We need the housing over a three-stage spur gear train, closed by a flat plate with the motor. Origin: output axis, on the joint face; y up.

- Output nose: brass, pressed in from inside; seat 31.05 mm, from z = 24.5 to 29.5, with a 34 mm flange behind it.
- Axle bushes, 8 x 4 mm: at (10.7, -39.8), z = 12.7 to 16.7, and (-10.3, -28.2), z = 22.7 to 26.7.
- Wheels: 49.5 mm across at the origin, z = 13 to 22; 39.4 on the second axle, z = 6 to 12; 37.2 on the first, z = 0.7 to 5.
- Plate: M4 screws at x = ±29.7, y = 25.2 and -59.2; 3 mm dowels at (27.5, -17) and (-20, -55).
- Room: x ±34.15, y from -63.65 to 29.65. The box's wall at z = 32.2 must stop the unit beside the nose.

The nose's bearing takes 231 N from the belt; the second bush takes about 220 N at peak. It runs dry and greased. Annual need: 50,000.

The case must hold three axes true to each other in a shape full of bosses. At 50,000 a year I die-cast it in A380. Joint face, nose seat, bush seats and dowel holes are then cut in one set-up, so their spacing doesn't depend on the casting.

The body has 2.2 mm side walls, a 2.5 mm roof and 1.5 degrees of draft. Its flange is 68 x 93 mm, just inside the room given, and 3 mm thick. The corner bosses are 9 mm deep, for long M4 threads in soft metal.

The nose seat is a 38 mm boss, thickened to 5 mm of length; 231 N over 31 x 5 mm is 1.5 MPa on average. Each bush sits in a boss that reaches in to its own level, so the first axle can be short. The second bush sees 220 / 16 = 14 MPa at peak. Pillars on the side walls carry the dowels, and are cored from outside to avoid thick metal.

Two 6 mm studs beside the nose stop 0.15 mm short of the box's wall.

The part in build123d (millimetres):

```python
"""Gear case. z = 0 lies on the plate's motor side; the joint face, from which the brief measures, is at z = 3.5."""

import math
from functools import cache
from build123d import *

UP = (Align.CENTER, Align.CENTER, Align.MIN)
SIDES = (1, -1)
WALL = 3
RIB_ROOT = 1.2  # default radius of a rounded corner in turned()
TUB_DRAFT = 0.75
SEAM_Z = 114
FLANGE_T = 4
FLANGE_Z = SEAM_Z - FLANGE_T
DEEP_X1 = 140
NECK_BORE = 31
NOSE_PLAY = 0.15  # between the studs and the box's wall
DRIVE_Z, GEAR_X = 76, 100.8
STAGES = [(0.6, 18, 60, 0), (0.6, 16, 64, 0.15), (1, 12, 48, 0.25)]  # module, pinion, wheel, the pinion's shift
CENTRES = [m * (a + b) / 2 for m, a, b, _ in STAGES]
SECOND_ANGLE, FIRST_ANGLE = 250, -29
SECOND_AT = Vector(CENTRES[2], 0).rotate(Axis.Z, SECOND_ANGLE)
FIRST_AT = SECOND_AT + Vector(CENTRES[1], 0).rotate(Axis.Z, FIRST_ANGLE)
WHEEL_LEVELS = [(4.2, 8.5), (9.5, 15.5), (16.5, 25.5)]
PINION_OVER = 0.5
END_PLAY = 0.2
AXLES = [(FIRST_AT, 20), (SECOND_AT, 30)]  # place, length
AXLE_D = 4
AXLE_BUSH_D = 8
AXLE_BUSH_L = 4
BOSS_WALL, BOSS_ROOT = 2.2, 0.6
CASE_W, CASE_Y0, CASE_Y1, CASE_R, CASE_WALL, CASE_DRAFT = 68, -63.5, 29.5, 20.5, 2.5, 1.5
PLATE_T, CASE_FLANGE_T, CASE_TOP, CASE_CORNER = 3.5, 3, 32, 4.3
CASE_SCREWS = [(s * (CASE_W / 2 - CASE_CORNER), y) for s in SIDES for y in (CASE_Y0 + CASE_CORNER, CASE_Y1 - CASE_CORNER)]
CASE_SCREW_BOSS, CASE_SCREW_H = 8.2, 9
CASE_DOWELS = [(27.5, -17), (-20, -55)]
CASE_DOWEL = (3, 8)
DOWEL_SEAT_L = 5
PILLAR_D, PILLAR_BORE, PILLAR_TURNS = 7.4, 4.8, (0, 240)
SEAT_D, SEAT_Z0, SEAT_Z1 = 38, 28, 33
BUFFER_X, BUFFER_D = 24, 6  # two studs beside the nose stop on the box's wall
BUFFER_TOP = DEEP_X1 - WALL - (FLANGE_Z - DRIVE_Z + BUFFER_D / 2) * math.tan(math.radians(TUB_DRAFT)) - NOSE_PLAY - GEAR_X
PIN_PRESS = 0.02


def lean(height, draft):
    return height * math.tan(math.radians(draft))


def turned(points, root=None, radius=RIB_ROOT):
    """The outline (r, z) revolved about z; the corner at root is rounded."""
    with BuildPart() as part:
        with BuildSketch(Plane.XZ) as side:
            Polygon(*points, align=None)
            if root:
                fillet(side.vertices().sort_by_distance((*root, 0))[0], radius)
        revolve(axis=Axis.Z)
    return part.part


def peg(x, y, d, z0, z1, draft=1):
    """A round of d at z0 that narrows toward z1."""
    return turned([(0, z0), (d / 2, z0), (d / 2 - lean(abs(z1 - z0), draft), z1), (0, z1)]).moved(Location((x, y, 0)))


def boss(x, y, d, z0, z1, draft=1):
    """A peg that stands on a face at z0, with a radius at its root."""
    way, r = 1 if z1 > z0 else -1, d / 2
    with BuildPart() as part:
        add([peg(0, 0, d, z0, z1, draft), peg(0, 0, d + 2 * BOSS_ROOT + 0.2, z0, z0 - way * 0.3, 0)])
        fillet([edge for edge in part.edges().filter_by(GeomType.CIRCLE) if abs(edge.radius - r) < 1e-4 and abs(edge.center().Z - z0) < 1e-4], BOSS_ROOT)
    return part.part.moved(Location((x, y, 0)))


def block(x0, x1, y0, y1, r, z0, z1, draft=1, foot=0):
    """A block with round corners, of these sizes at z0, that narrows toward z1, where its edge has the radius foot."""
    way = 1 if z1 > z0 else -1
    with BuildPart() as part:
        with BuildSketch(Plane(((x0 + x1) / 2, (y0 + y1) / 2, z0), (1, 0, 0), (0, 0, way))):
            if r:
                RectangleRounded(abs(x1 - x0), abs(y1 - y0), r)
            else:
                Rectangle(abs(x1 - x0), abs(y1 - y0))
        extrude(amount=abs(z1 - z0), taper=draft)
        if foot:
            fillet(part.faces().sort_by(Axis.Z)[-1 if way > 0 else 0].edges(), foot)
    return part.part


def cluster_levels(stage):
    """Where a cluster's wheel begins and ends, and where its pinion ends."""
    return (*WHEEL_LEVELS[stage], WHEEL_LEVELS[stage + 1][1] + PINION_OVER)


def case_block(inset, r, z0, z1):
    return block(inset - CASE_W / 2, CASE_W / 2 - inset, CASE_Y0 + inset, CASE_Y1 - inset, r, z0, z1, CASE_DRAFT)


def axle_seats():
    """Place, mouth and floor of the gear case's seats for the axles' bushes."""
    return [(place, cluster_levels(stage)[2] + 2 * END_PLAY, cluster_levels(stage)[2] + END_PLAY + AXLE_BUSH_L) for stage, (place, _) in enumerate(AXLES)]


def gear_room():
    """The inside of the gear case; a pillar on its wall carries each dowel."""
    with BuildPart() as room:
        with BuildSketch(Plane.XY.offset(PLATE_T)) as plan:
            with Locations((0, (CASE_Y0 + CASE_Y1) / 2)):
                RectangleRounded(CASE_W - 2 * CASE_WALL, CASE_Y1 - CASE_Y0 - 2 * CASE_WALL, CASE_R - CASE_WALL)
            with Locations(*[Location((x, y, 0), (0, 0, turn)) * Location((PILLAR_D, 0, 0)) for (x, y), turn in zip(CASE_DOWELS, PILLAR_TURNS)]):
                SlotCenterToCenter(2 * PILLAR_D, PILLAR_D, mode=Mode.SUBTRACT)
            fillet([corner for place in CASE_DOWELS for corner in plan.vertices().sort_by_distance((*place, 0))[2:4]], 1.8)
        extrude(amount=CASE_TOP - CASE_WALL - PLATE_T)
        draft(room.faces().sort_by(Axis.Z)[1:-1], Plane.XY.offset(PLATE_T), CASE_DRAFT)
        fillet(room.faces().sort_by(Axis.Z)[-1].edges(), 0.8)
    return room.part


@cache
def make_gear_case():
    inside = CASE_TOP - CASE_WALL
    with BuildPart() as case:
        add(block(0.3 - CASE_W / 2, CASE_W / 2 - 0.3, CASE_Y0 + 0.3, CASE_Y1 - 0.3, CASE_R, PLATE_T, CASE_TOP, CASE_DRAFT, 3))
        add([case_block(0, CASE_CORNER, PLATE_T, PLATE_T + CASE_FLANGE_T)] + [peg(x, y, CASE_SCREW_BOSS, PLATE_T, PLATE_T + CASE_SCREW_H, 2) for x, y in CASE_SCREWS])
        add(gear_room(), mode=Mode.SUBTRACT)
        add([boss(0, 0, SEAT_D, CASE_TOP, SEAT_Z1, 5), peg(0, 0, SEAT_D, inside + 1, SEAT_Z0, 5)])
        add([boss(s * BUFFER_X, 0, BUFFER_D, CASE_TOP, BUFFER_TOP, 5) for s in SIDES])
        with Locations(*CASE_DOWELS):
            add(peg(0, 0, PILLAR_BORE, CASE_TOP, PLATE_T + DOWEL_SEAT_L, CASE_DRAFT), mode=Mode.SUBTRACT)
            Cylinder((CASE_DOWEL[0] - PIN_PRESS) / 2, PLATE_T + DOWEL_SEAT_L, align=UP, mode=Mode.SUBTRACT)
        for place, mouth, floor in axle_seats():
            add(boss(place.X, place.Y, AXLE_BUSH_D + 2 * BOSS_WALL + lean(inside - mouth, 2), inside, mouth, 2))
            add([peg(place.X, place.Y, AXLE_BUSH_D, mouth, floor, 0), peg(place.X, place.Y, AXLE_D + 1 + 2 * lean(CASE_TOP - floor, 3), CASE_TOP, floor, 3)], mode=Mode.SUBTRACT)
        add(turned([(0, SEAT_Z0), (NECK_BORE / 2 + 0.4, SEAT_Z0), (NECK_BORE / 2, SEAT_Z0 + 0.4), (NECK_BORE / 2, SEAT_Z1), (0, SEAT_Z1)]), mode=Mode.SUBTRACT)
        with Locations(*CASE_SCREWS):
            Cylinder(2, PLATE_T + CASE_SCREW_H, align=UP, mode=Mode.SUBTRACT)  # M4
    return case.part


result = make_gear_case()
```
